Twelve of these hang the core of a rolling robot in its cage, and 24 are needed a year. One end hooks into the bight of a 1.2 mm wire rope, 3.2 mm wide inside, and the other takes the spliced eye of a 0.8 mm cord; both are hung on without tools and must stay in line with the spring's axis. A 1.5 mm elastic cord, knotted to both ends of the spring, then keeps a slack line from jumping out. With the core at rest the spring measures 90 mm over its ends and pulls 15 N, a winch then stretches it by up to 48 mm more, to 55 N, and in a throw it goes slack, outdoors at 0 to 40 °C.

The two loads set the rate: 40 N over 48 mm is 0.83 N/mm. Wire of 2 mm on a 20 mm mean diameter gives this with 21 coils: 70,000 × 2⁴/(8 × 20³ × 21).

The coils are wound closed under 10 N of initial tension, so the free length is 84 mm and the last 6 mm bring the pull to 15 N. Without that tension, 15 N would take 18 mm of stretch at this rate. That would leave 30 mm for the closed body, room for only 15 of the 21 coils.

Each end is an open loop of the coil's own size, wrapped through 240° and centred on the axis. The gap lets rope and cord be hung on, and the 2 mm wire passes the 3.2 mm bight. The elastic cord then closes the gap, which an open loop needs on a line that goes slack. At 55 N the coils see about 400 MPa in shear and the loops about 770 MPa in bending, which hard 301 wire bears. Being stainless, it needs only passivation.

CAD program (CadQuery, mm):

```python
"""Spring, drawn as fitted, stretched to 90 mm over its loops. It is made with its coils closed, 84 mm long."""

import math
import cadquery as cq

SPRING_D = 22
SPRING_WIRE = 2
SPRING_COILS = 21
SPRING_L = 90
LOOP_KNEE, LOOP_WRAP = 3, 240  # loops of the coil's own size


def polar(r, angle, centre=(0, 0)):
    return centre[0] + r * math.cos(math.radians(angle)), centre[1] + r * math.sin(math.radians(angle))


COIL_R = (SPRING_D - SPRING_WIRE) / 2
COIL_Z = SPRING_D / 2 + COIL_R  # from the spring's end to its first coil
COIL_L = SPRING_L - 2 * COIL_Z

knee = math.degrees(LOOP_KNEE / COIL_R)
start = cq.Location((0, 0, COIL_Z), (0, 0, 1), knee)
helix = cq.Wire.makeHelix(COIL_L / (SPRING_COILS - knee / 180), COIL_L, COIL_R)
coil = helix.moved(start).Edges()[0]


def end_loop(side, tip):
    """The points of one end, from the coil outwards: its knee and its loop."""

    def at(x, z):
        return cq.Vector(x, 0, SPRING_L / 2 + side * (COIL_L / 2 + z))

    p = cq.Vector(*polar(COIL_R, -side * knee), SPRING_L / 2 + side * COIL_L / 2)
    t = coil.tangentAt(tip)
    bend = [p, p + t * (side * LOOP_KNEE / 2), at(COIL_R, LOOP_KNEE / 2), at(COIL_R, LOOP_KNEE)]
    loop = [at(*polar(COIL_R, k * LOOP_WRAP / 2, (0, COIL_R))) for k in range(3)]
    return bend, loop


bend_0, loop_0 = end_loop(-1, 0)
bend_1, loop_1 = end_loop(1, 1)
wire = [
    cq.Edge.makeThreePointArc(*loop_0[::-1]),
    cq.Edge.makeLine(loop_0[0], bend_0[-1]),
    cq.Edge.makeBezier(bend_0[::-1]),
    coil,
    cq.Edge.makeBezier(bend_1),
    cq.Edge.makeLine(bend_1[-1], loop_1[0]),
    cq.Edge.makeThreePointArc(*loop_1),
]
path = cq.Wire.assembleEdges(wire)

spring = (
    cq.Workplane(cq.Plane(origin=loop_0[-1], normal=wire[0].tangentAt(0)))
    .circle(SPRING_WIRE / 2)
    .sweep(cq.Workplane(obj=path), transition="transformed")
)

result = spring
```
